- Three of these space a brake's magnet body from its friction plate. That distance sets the air gap.
- Datum: the magnet's pole face.
- Between the two faces lie a 3.0 mm disc and a 3.3 mm armature; 0.2 mm must remain, within 0.04.
- Magnet side: a 5 mm pocket, 2 mm deep, with a 0.3 mm countersink.
- Plate side: flat, with a 3.4 mm hole.
- An M3 screw runs through and clamps the stack.
- The armature slides along the outside and leans on it with 35 N; its notches are cut to suit. The pole is 9 mm wide, and the pocket sits 0.5 mm off its middle.
- 7,500 a year, used in sets of three.

Length is what matters: 3.0 + 3.3 + 0.2 = 6.5 mm between the faces. The sleeve therefore stands on a shoulder on the pole face, and a nose only locates it. The nose is 4.96 mm across and 1.5 mm long, so it cannot reach the pocket's floor and upset the gap.

The body is 7 mm across. That gives a shoulder 0.7 mm wide outside the pocket's countersink, and leaves 1.5 mm of pole on one side and 0.5 mm on the other. The 3.4 mm bore clears the screw and leaves 0.8 mm of wall in the nose.

Sleeves are turned from 303 bar, then ground to length from the shoulder in sets of three, so that the magnet sits parallel. This steel is barely magnetic, so the armature does not cling to it, and it needs no plating that would change its length.

The model, in build123d:

```python
"""Brake sleeve.

z = 0 is the end on the friction plate; the magnet's pole face, the brief's datum, lies at z = sleeve_l, and the nose points to +Z.
"""

from build123d import *

burr = 0.3
slip = 0.04
clearance = {3: 3.4, 4: 4.5, 5: 5.5, 6: 6.6}
brim_t = 5
flange_setback, flange_t = 25, 24
carrier_seat = 37.5
carrier_t = 5.5
brake_plate_t = 2.3
disc_t = 3
armature_t = 3.3
brake_gap = 0.2
sleeve_d, sleeve_nose_d, sleeve_in = 7, 5, 1.5
z_brim = flange_setback + flange_t
z_housing = z_brim + brim_t
z_carrier = z_housing + carrier_seat
z_brake = z_carrier + carrier_t
z_disc = z_brake + brake_plate_t
z_armature = z_disc + disc_t
z_yoke = z_armature + armature_t + brake_gap
sleeve_l = z_yoke - z_disc


def section(outside, inside):
    """Half section of a turned piece, with its chamfers and radii."""
    corners = outside + inside[::-1]
    with BuildSketch() as half:
        Polygon(*[(c[0] / 2, c[1]) for c in corners], align=None)
        for d, z, size in (c for c in corners if len(c) > 2):
            corner = half.vertices().sort_by_distance((d / 2, z, 0))[0]
            chamfer(corner, size) if size > 0 else fillet(corner, -size)
    return Plane.XZ * half.sketch


sleeve_outside = [(sleeve_d, 0, burr), (sleeve_d, sleeve_l), (sleeve_nose_d - slip, sleeve_l), (sleeve_nose_d - slip, sleeve_l + sleeve_in, burr)]
sleeve_inside = [(clearance[3], 0), (clearance[3], sleeve_l + sleeve_in)]

with BuildPart() as sleeve:
    revolve(section(sleeve_outside, sleeve_inside), Axis.Z)

result = sleeve.part
```
